A disinfectant fogger stands on one central pillar in a robot's bay. This part joins the two and lets air in from below. Origin at the pillar's axis; x backward, y to the right, in mm.

- Pillar: 50 across, four M5 threads on a 40 circle, at 45 degrees to the axes.
- Four fogger posts, M4, at (±94, ±59). Fogger and liquid weigh 170 N.
- Below: a catch jar on M4 screws at (−74, ±14), its lid 92 across and its vent at (−108, 0); a hose bracket on M4 screws at (−36, 96) and (−12, 96).
- Above: a circuit board on M3 standoffs at (52.5 and 107.5, ±41.5).
- Hoses of 14 pass at (−24, 35) and (−45, 0), a cable grommet for a 22 hole at (0, 62).
- Spills from the vent must not collect under the plate.
- The surrounding cover is 280 across inside. Disinfectant may drip. 200 a year.

All the interfaces lie in one plane, so a flat laser-cut disc does the job, with threads tapped afterwards. 5052 aluminium with a clear 10 µm anodised layer should stand up to drips.

The disc is 272 mm across, 4 mm inside the cover all round. For its thickness, take the two posts on one side: 85 N at 94 − 25 = 69 mm from the pillar's edge makes 5.9 N m. Even if only a strip as wide as the pillar carried that, 4 mm of plate would see 5900/(50 × 4²/6) = 44 MPa at the pillar. Where a hose hole leaves 30 mm of the strip, 49 mm from the posts, it would see 85 × 49/(30 × 4²/6) = 52 MPa, which still leaves plenty in hand.

Hose holes are 20 mm, so the hoses pass freely while the fogger is lowered. Four slots of 70 × 5 mm let in air. A further slot, 28 × 12 mm, leads from the jar's vent past the edge of its lid, so a spill has a way out. The board's M3 and the bracket's M4 holes are tapped in the plate, which saves nuts.

The part in OpenSCAD (millimetres):

```openscad
// Floor plate. Carries the fogger and lets its air in.

$fn = 96;

CLEAR = [[4, 4.5], [5, 5.5]];
FLOOR_D = 272;
FLOOR_T = 4;
BASIN_SCREWS = [for (x = [-94, 94], y = [-59, 59]) [x, y]];
DRAIN_AT = [-24, 35];
OVERFLOW_AT = [-45, 0];
HOSE_HOLE = 20;
HANGER_SCREWS = [for (k = [-1, 1]) [DRAIN_AT[0] + k * 12, 96]];
JAR_AT = [-74, 0];
JAR_SCREW_Y = 14;
JAR_VENT_X = -34;
SPILL_SLOT = [28, 12];
MIST_BOARD = [64, 92];
MIST_BOARD_X = 80;
BOARD_EDGE = 4.5;
VENTS = [for (y = [-74:10:-44]) [-20, y]];
VENT = [70, 5];
PILLAR_CIRCLE = 40;
LOOM_HOLE = 22;
LOOM_AT = [0, 62];

function around(r, az) = [-r * cos(az), -r * sin(az)];

function grid(x, y, at = [0, 0]) =
    [for (i = [-1, 1], k = [-1, 1]) [at[0] + i * x / 2, at[1] + k * y / 2]];

function board_holes(size, x = 0) =
    grid(size[0] - 2 * BOARD_EDGE, size[1] - 2 * BOARD_EDGE, [x, 0]);

PILLAR_SCREWS = [for (az = [45:90:315]) around(PILLAR_CIRCLE / 2, az)];
MIST_HOLES = board_holes(MIST_BOARD, MIST_BOARD_X);
JAR_SCREWS = [for (side = [-1, 1]) [JAR_AT[0], side * JAR_SCREW_Y]];
FLOOR_THREADS = [[3, MIST_HOLES], [4, HANGER_SCREWS]];

// Round holes, to be cut from a plan.
module holes(places, d) {
    for (p = places)
        translate(p) circle(d = d);
}

// Slot with round ends, centred; size is overall length and width.
module slot(size) {
    hull()
        for (side = [-1, 1])
            translate([side * (size[0] - size[1]) / 2, 0]) circle(d = size[1]);
}

module floor_plan() {
    difference() {
        circle(d = FLOOR_D, $fn = 360);
        holes([LOOM_AT], LOOM_HOLE);
        holes(PILLAR_SCREWS, lookup(5, CLEAR));
        holes(concat(BASIN_SCREWS, JAR_SCREWS), lookup(4, CLEAR));
        holes([DRAIN_AT, OVERFLOW_AT], HOSE_HOLE);
        for (p = VENTS)
            translate(p) slot(VENT);
        translate([JAR_AT[0] + JAR_VENT_X + SPILL_SLOT[1] / 2 - SPILL_SLOT[0] / 2, 0])
            slot(SPILL_SLOT);
    }
}

linear_extrude(height = FLOOR_T)
    difference() {
        floor_plan();
        for (thread = FLOOR_THREADS)
            holes(thread[1], thread[0]);
    }
```
